A delivery drone of 18.7 kg stands on two parallel skids. Measurements run along the skid from its middle.

- Two split leg fittings with 18.05 mm bores cover 112 to 144 mm on each side. An M3 screw enters each from the side, at 128 mm; the two come from opposite sides.
- A split brace clip, 14 mm wide with the same bore, grips the middle.
- A rubber foot is pushed 32 mm over each end. It meets the ground about 238 mm from the middle, or up to 252 mm when the aircraft lands nose low.
- Landing at 1 m/s gives about 8 g: 370 N at each foot, or 730 N if only two feet touch first. The skid must not stay bent.
- Rooftop pads, rain and grit.
- Low weight matters.
- 200 a year.

The overhang between leg fitting and foot decides this piece. With two feet down, 730 N acts 94 mm from the fitting, giving 69 N m. An 18 mm tube with a 0.7 mm wall has a section modulus of 158 mm³, so the stress is about 435 MPa. 6061 would yield. 7075-T6 holds to about 500 MPa. A nose-low landing on the ends of the feet, 108 mm from the fitting, uses all of that, so a drop test must settle it. With all four feet down the stress halves.

The rest is sawing and drilling. A length of 508 mm lets each foot cover its 32 mm and meet the ground where it should. Two 3.2 mm holes pass through both walls, 128 mm either side of the middle, so a screw can enter from either side. They run sideways, near the line where vertical bending stress is zero, and they lie inside the fittings.

Paint protects the tube. A coat of 0.03 mm brings it to 18.06 mm, a little more than the bores, so the split fittings are wedged open slightly, with their screws loose, while the skid slides in.

CAD program (FreeCAD, mm):

```python
"""Skid. It runs along Z from one end at Z = 0, so its middle is at Z = 254; X points sideways."""

import FreeCAD as App
import Part
from FreeCAD import Vector

skid_d = 18
tube_wall = 0.7
skid_length = 508
tee_x = 133
tee_span = (-21, 11)
tee_pin_x = sum(tee_span) / 2

OUT = Vector(1, 0, 0)


def tube(d, length):
    outer = Part.makeCylinder(d / 2, length)
    inner = Part.makeCylinder(d / 2 - tube_wall, length)
    return outer.cut(inner)


pin_hole = 3.2
skid_pins = [skid_length / 2 + s * (tee_x + tee_pin_x) for s in (1, -1)]

skid = tube(skid_d, skid_length)
for z in skid_pins:
    skid = skid.cut(Part.makeCylinder(pin_hole / 2, 2 * skid_d, Vector(-skid_d, 0, z), OUT))

result = skid
Part.show(result)
```
